A gearmotor in a robot's forearm rolls the gripper through one pair of spur gears. This is the gear on the motor's shaft.

- Motor shaft: 6 mm with a flat 0.5 mm deep. It stands 9.5 mm out of a bronze bush, and the flat begins at the bush's face.
- Driven gear: module 0.8, 29 teeth, 5 mm wide, its teeth starting 0.5 mm from the plane of the bush's face; centre distance 22 mm.
- Room: 11 mm from the bush to the wall opposite.
- Torque on the driven gear: 3 N m, 4.5 at peak, in both directions, at about 10 rpm.
- The case is packed with grease.
- The gear must slide on without a press, since the gearhead can't take the force.

40 a year.

With 29 teeth opposite and 22 mm between centres, the pinion gets 26 teeth of module 0.8, 22.4 mm over the tips. It passes on 4.5 × 26 / 29 = 4.0 N m at peak, which is 388 N at the teeth and about 280 MPa at their roots. That asks for alloy steel: 42CrMo4, turned, broached and hobbed.

The bore follows the shaft's D-shape with 0.04 mm of play on the diameter. It slides on by hand, and the flat carries the torque both ways.

The teeth lie at the end next to the bush, where the shaft is best supported. A 14 mm hub points away from it and holds an M3 set screw that presses on the flat and keeps the gear in place. At 10 mm long, and set 0.5 mm off the bush, the pinion leaves 0.5 mm to the wall.

The part in CadQuery (millimetres):

```python
"""Wrist pinion. z = 0 is its toothed end, 0.5 mm off the bush's face, and z points away from the bush."""

from math import acos, cos, degrees, pi, radians, sin, sqrt, tan
import cadquery as cq

SPUR_M = 0.8
SPUR_TEETH = (29, 26)
SPUR_W = 5
SPUR_L = 10.5
SPUR_NOSE = 0.5
WRIST_SHAFT = 6


def polar(r, angle, at=(0, 0)):
    return at[0] + r * cos(radians(angle)), at[1] + r * sin(radians(angle))


def gear_outline(module, teeth, turn=0):
    """Involute teeth of 20 degrees with a backlash of 0.08 modules, the first on +x."""
    pitch_r = module * teeth / 2
    base, tip, root = pitch_r * cos(radians(20)), pitch_r + module, pitch_r - 1.25 * module
    involute = lambda r: tan(acos(min(base / r, 1))) - acos(min(base / r, 1))
    half = lambda r: degrees((pi / 2 - 0.08) / teeth + involute(pitch_r) - involute(r))
    start = max(base, root)
    middle = (start + tip) / 2
    s = cq.Workplane("XY").moveTo(*polar(root, turn - half(start)))
    for k in range(teeth):
        a = turn + 360 * k / teeth
        if k:
            s = s.lineTo(*polar(root, a - half(start)))
        if start > root:
            s = s.lineTo(*polar(start, a - half(start)))
        s = s.threePointArc(polar(middle, a - half(middle)), polar(tip, a - half(tip)))
        s = s.lineTo(*polar(tip, a + half(tip)))
        s = s.threePointArc(polar(middle, a + half(middle)), polar(start, a + half(start)))
        if start > root:
            s = s.lineTo(*polar(root, a + half(start)))
    return s.close()


SPUR_SCREW = SPUR_W + 2.5


def spur(teeth, hub):
    boss = cq.Workplane("XY", origin=(0, 0, SPUR_W)).circle(hub / 2).extrude(SPUR_L - SPUR_NOSE - SPUR_W)
    return gear_outline(SPUR_M, teeth).extrude(SPUR_W).union(boss)


def flatted_bore():
    r = (WRIST_SHAFT + 0.04) / 2
    flat = WRIST_SHAFT / 2 - 0.48
    y = sqrt(r**2 - flat**2)
    return cq.Workplane("XY").moveTo(flat, y).threePointArc((-r, 0), (flat, -y)).close()


screw_hole = cq.Workplane("YZ", origin=(0, 0, SPUR_SCREW)).circle(3 / 2).extrude(8)

result = (
    spur(SPUR_TEETH[1], 14)
    .cut(flatted_bore().extrude(SPUR_L))
    .cut(screw_hole)
)
```
